Floor, front panel and socket wall of a benchtop crimper, kept dry; 1,500 a year. In mm, x runs right from the head's centre, y back from the panel's crease, z up from the bench.

- Cover, 1.2 thick: outside x −260 to 30, y 160, z 110; front edges run back from z 33, 9° upward and 5° downward. M3 screws: sides y/z 17/91.5, 33.5/15, 128/15; rear x/z 0/17, −244/17.
- Floor x/y: 9 kg drive, M5 ±18/38, ±18/125; feet, M4 0/36, 0/135, −230/36, −230/135; die box, M3 −241/28, −188/28; board, M3 96×46 about −124/35; studs, M4 −46/61, for earth −205/57, −245/124; saddles, M3 −186/69, −145/69; fan outlet −140/111.
- Panel x/z: counter 45×22.5, −142/88.5; breaker Ø10, −101.5/88; rocker 22.2×30.4, −72/86; button Ø16, −143/53; lamp Ø8, −72/53; head and the drive's nose, 27 wide, z 27–104.5; die box, 69 wide about −214.5, lowered in.
- Left wall y/z: C14 inlet 65/33, M16 socket 65/76.

The drive, the die box and the panel's controls are fixed to this part, and 1,500 a year can be made without a press tool. One sheet of 2 mm DC01 is laser-cut, bent six times and powder-coated. The coat insulates, so the two earth studs' holes, and the floor 12 mm across round them, are masked first; kept dry, the steel can stay bare there. Floor and front panel form an L.

Side flanges 12 mm high stiffen the floor under the drive. At the front they rise as gussets to z 100, about 0.3 mm behind the panel, where they take the cover's upper screws. The left one runs on backwards and becomes the socket wall.

The cover's screws go straight into the flanges, gussets and two rear tabs. At 0.5 mm pitch, 2 mm of sheet gives an M3 screw four turns, enough for a light cover. But the four side holes at z 15 start only about 0.5 mm above the bend, and the two rear ones 2.5 mm. Bending would pull them out of round, so the laser leaves all six out, and they are drilled 2.5 mm and tapped after it. The model shows each M3 thread as its 2.5 mm core hole. Plugs keep the powder out of the threads. A width of 287 mm leaves 0.3 mm inside each cover wall.

The head's window is 33 mm wide, 3 mm more than the head on each side. The die box's opening runs out through the panel's top edge, so the box can come in from above. Five 56 × 4 mm slots let the fan's air out.

The part in CadQuery (millimetres):

```python
"""Chassis."""

import math
import cadquery as cq

CASE_W, CASE_D, CASE_H, FOOT_H = 290, 160, 100, 10
CASE_RIGHT = 30
CASE_MID = CASE_RIGHT - CASE_W / 2
CASE_TOP = FOOT_H + CASE_H
CHASSIS_T, COVER_T, BEND_R, COVER_GAP = 2, 1.2, 1.2, 0.3
CHASSIS_W = CASE_W - 2 * (COVER_T + COVER_GAP)
CHASSIS_LEFT, CHASSIS_RIGHT, CHASSIS_BACK = CASE_MID - CHASSIS_W / 2, CASE_MID + CHASSIS_W / 2, CASE_D - COVER_T - COVER_GAP
CREASE_Z, PANEL_LEAN, APRON_LEAN = 33, 9, 5
WINDOW_W, WINDOW_Z = 33, (22.5, 106)
FLANGE_Y, FLANGE_H = (22, 150), 12
GUSSET_Y, GUSSET_Z = (24, 34), (40, 100)
COVER_SCREWS = [(17, 91.5), (33.5, 15), (128, 15)]  # y, z on each side
FEET = [(x, y) for x in (0, -230) for y in (36, 135)]
BACK_SCREWS, BACK_TAB_W = [(x, 17) for x in (0, -244)], 18  # x, z
SOCKET_Y, INLET_Z, PEDAL_Z = 65, 33, 76
SOCKET_WALL_W = 44
SOCKET_WALL_TOP = 92
SOCKET_HEEL = (13, 23)
EXHAUST_X, EXHAUST_SLOT, EXHAUST_PITCH, EXHAUST_SLOTS = -140, (56, 4), 12, 5  # the fan's air leaves through these slots in the floor
FILM_T = 0.25
COUNTER_AT, COUNTER_CUT = (-142, 88.5), (45, 22.5)
BREAKER_AT, BREAKER_D = (-101.5, 88), 10
ROCKER_AT, ROCKER_CUT = (-72, 86), (22.2, 30.2)
BUTTON_AT, BUTTON_D = (-143, 53), 16
LAMP_AT, LAMP_D = (-72, 53), 8
INLET_CUT = (27.5, 32)
PEDAL_D = 16
HOLE_PLAY = 0.2
PANEL_T = CHASSIS_T + FILM_T
BOARD_AT = (-124, 35)
BOARD_PITCH = (96, 46)
CAPACITOR_AT = (-46, 61)
EARTH_STUDS = [(-205, 57), (-245, 124)]  # the floor is masked 12 across round each before coating
SADDLES = [(-186, 69), (-145, 69)]
LINER_X = -214.5
LINER_W = 69
LINER_PLAY = 0.3
SILL_Y = 12
LINER_SCREWS = [(LINER_X + side * 26.5, 28) for side in (-1, 1)]
CRANK_Y = 93
CRANK_Z = 59
FRAME_T, FRAME_GAP = 12, 24
FRAME_FEET = (-55, 32)
MOTOR_OFFSET = 18
MOTOR_AXIS = (CRANK_Y + MOTOR_OFFSET, CRANK_Z)
CLINCH = {3: (4.2, 6.3, 1.5), 4: (5.4, 7.9, 2)}  # shank, body, high
CLEAR = {2: 2.4, 3: 3.4, 4: 4.5, 5: 5.5, 6: 6.6}
M3_CORE = 2.5  # tapped M3; the cover's holes at z 15 and 17 are drilled and tapped after bending


def tan(angle):
    return math.tan(math.radians(angle))


def plus(a, b):
    return (a[0] + b[0], a[1] + b[1])


def turned(point, angle):
    c, s = math.cos(math.radians(angle)), math.sin(math.radians(angle))
    return (point[0] * c - point[1] * s, point[0] * s + point[1] * c)


def heading(a, b):
    return math.degrees(math.atan2(b[1] - a[1], b[0] - a[0]))


def front(z, out=0):
    """The point (y, z) of the front wall's outer face at height z, or that far before it."""
    return ((z - CREASE_Z) * tan(PANEL_LEAN if z > CREASE_Z else -APRON_LEAN) - out, z)


def outline(points):
    """A polygon of (x, y) or (x, y, corner radius)."""
    shape = cq.Sketch().polygon([p[:2] for p in [*points, points[0]]])
    for p in points:
        if len(p) > 2:
            shape = shape.vertices(cq.selectors.NearestToPointSelector((p[0], p[1], 0))).fillet(p[2]).reset()
    return shape


def bent(points, t, r=BEND_R):
    """The section of a sheet, t thick, that lies on the left of a line of points and is bent at each with inside radius r."""
    ways = [heading(a, b) for a, b in zip(points, points[1:])]
    near, far = [points[0]], [plus(points[0], turned((0, t), ways[0]))]
    for p, before, after in zip(points[1:], ways, ways[1:]):
        bend = (after - before + 180) % 360 - 180
        near.append((*p, r + t if bend > 0 else r))
        far.append((*plus(p, turned((-t * tan(bend / 2), t), before)), r if bend > 0 else r + t))
    return outline([*near, points[-1], plus(points[-1], turned((0, t), ways[-1])), *far[::-1]])


def flange(length, height, t):
    """A flange with its bend, rising along z with its outer face on x = 0, from a sheet that lies on z = 0 toward -x."""
    section = bent([(-2 * t - BEND_R, 0), (0, 0), (0, height)], t)
    return cq.Workplane("XZ").placeSketch(section).extrude(length / 2, both=True)


def flange_room(length, t):
    """What a sheet gives up for that flange, with a relief at each end."""
    return cq.Workplane("XY").box(2 * (1.5 * t + BEND_R), length + 2 * t, t, centered=(True, True, False))


def add_flange(body, length, place, angle):
    """The body with a flange at that place, its outer face turned by the angle from +x."""
    room = flange_room(length, CHASSIS_T).rotate((0, 0, 0), (0, 0, 1), angle).translate(place)
    part = flange(length, FLANGE_H, CHASSIS_T).rotate((0, 0, 0), (0, 0, 1), angle).translate(place)
    return body.cut(room).union(part)


def on_panel(x, z):
    """The face of the printed film, FILM_T thick, that covers the panel at that place: x to the right, y up the slope, z out."""
    lean = math.radians(PANEL_LEAN)
    plane = cq.Plane(origin=(x, *front(z)), xDir=(1, 0, 0), normal=(0, -math.cos(lean), math.sin(lean)))
    return cq.Workplane(plane).workplane(offset=FILM_T)


def side_plane(x):
    """The plane across the case at x, with y to the back and z up."""
    return cq.Workplane("YZ", origin=(x, 0, 0))


rim, behind = FOOT_H + FLANGE_H, -CHASSIS_T - COVER_GAP
gusset = [(FLANGE_Y[0], rim), (GUSSET_Y[1], rim), (GUSSET_Y[0], GUSSET_Z[1], 3), front(GUSSET_Z[1], behind), front(GUSSET_Z[0], behind)]
edge = SOCKET_Y + SOCKET_WALL_W / 2
socket_wall = [(FLANGE_Y[0], rim), (edge + SOCKET_HEEL[0], rim), (edge, rim + SOCKET_HEEL[1]), (edge, SOCKET_WALL_TOP, 3), (FLANGE_Y[0], SOCKET_WALL_TOP)]

section = bent([front(CASE_TOP - COVER_T), front(CREASE_Z), front(FOOT_H), (CHASSIS_BACK, FOOT_H)], CHASSIS_T)
chassis = side_plane(CHASSIS_LEFT).placeSketch(section).extrude(CHASSIS_W)
chassis = chassis.faces(">Z").edges("not |X").fillet(BEND_R)

for x, side in ((CHASSIS_LEFT, -1), (CHASSIS_RIGHT, 1)):  # side flanges, whose gussets back the front wall and take the cover's screws
    chassis = add_flange(chassis, FLANGE_Y[1] - FLANGE_Y[0], (x, sum(FLANGE_Y) / 2, FOOT_H), 0 if side > 0 else 180)
    chassis = chassis.union(side_plane(x).placeSketch(outline(gusset)).extrude(-side * CHASSIS_T))

for x, _ in BACK_SCREWS:  # tabs for the cover's back wall
    chassis = add_flange(chassis, BACK_TAB_W, (x, CHASSIS_BACK, FOOT_H), 90)
chassis = chassis.cut(
    cq.Workplane("XZ", origin=(0, CASE_D, 0)).pushPoints(BACK_SCREWS).circle(M3_CORE / 2).extrude(2 * CHASSIS_T)
)

# the left gusset runs back to carry the sockets
chassis = chassis.union(side_plane(CHASSIS_LEFT).placeSketch(outline(socket_wall)).extrude(CHASSIS_T))
chassis = chassis.cut(
    side_plane(CHASSIS_LEFT)
    .pushPoints([(SOCKET_Y, INLET_Z)])
    .rect(INLET_CUT[1], INLET_CUT[0])  # IEC 60320 C14 inlet with fuse
    .extrude(CHASSIS_T)
)
chassis = chassis.cut(
    side_plane(CHASSIS_LEFT).pushPoints([(SOCKET_Y, PEDAL_Z)]).circle((PEDAL_D + HOLE_PLAY) / 2).extrude(CHASSIS_T)
)
chassis = chassis.cut(side_plane(CHASSIS_LEFT).pushPoints(COVER_SCREWS).circle(M3_CORE / 2).extrude(CHASSIS_W))

for x, width, low, high in ((0, WINDOW_W, WINDOW_Z[0], WINDOW_Z[1]), (LINER_X, LINER_W + 2 * LINER_PLAY, 0, CASE_TOP)):  # head window, compartment opening
    top, bottom = front(high, 0.5), front(low, 0.5)
    opening = [bottom, (SILL_Y, low + (SILL_Y - bottom[0]) * tan(APRON_LEAN)), (SILL_Y, CREASE_Z), plus(top, turned((4, 0), -PANEL_LEAN)), top, front(CREASE_Z, 0.5)]
    chassis = chassis.cut(side_plane(x - width / 2).polyline(opening).close().extrude(width))

for place, size in ((COUNTER_AT, COUNTER_CUT), (ROCKER_AT, plus(ROCKER_CUT, (0, HOLE_PLAY)))):
    chassis = chassis.cut(on_panel(*place).box(*size, 3 * PANEL_T))
for place, d in ((BREAKER_AT, BREAKER_D), (BUTTON_AT, BUTTON_D), (LAMP_AT, LAMP_D)):
    chassis = chassis.cut(on_panel(*place).circle((d + HOLE_PLAY) / 2).extrude(3 * PANEL_T / 2, both=True))

# floor holes
board_holes = [plus(BOARD_AT, (i * BOARD_PITCH[0] / 2, j * BOARD_PITCH[1] / 2)) for i in (-1, 1) for j in (-1, 1)]
frame_holes = [(side * (FRAME_GAP + FRAME_T) / 2, CRANK_Y + y) for side in (-1, 1) for y in FRAME_FEET]
for places, d in (
    (FEET, CLINCH[4][0]),
    (board_holes, CLINCH[3][0]),
    (frame_holes, CLEAR[5]),
    (LINER_SCREWS, CLEAR[3]),
    ([*EARTH_STUDS, CAPACITOR_AT], 4),
    (SADDLES, M3_CORE),
):
    chassis = chassis.cut(cq.Workplane("XY", origin=(0, 0, FOOT_H)).pushPoints(places).circle(d / 2).extrude(CHASSIS_T))
chassis = chassis.cut(
    cq.Workplane("XY", origin=(EXHAUST_X, MOTOR_AXIS[0], FOOT_H))
    .rarray(EXHAUST_PITCH, 1, EXHAUST_SLOTS, 1)
    .slot2D(*EXHAUST_SLOT, 90)
    .extrude(CHASSIS_T)
)

result = chassis
```
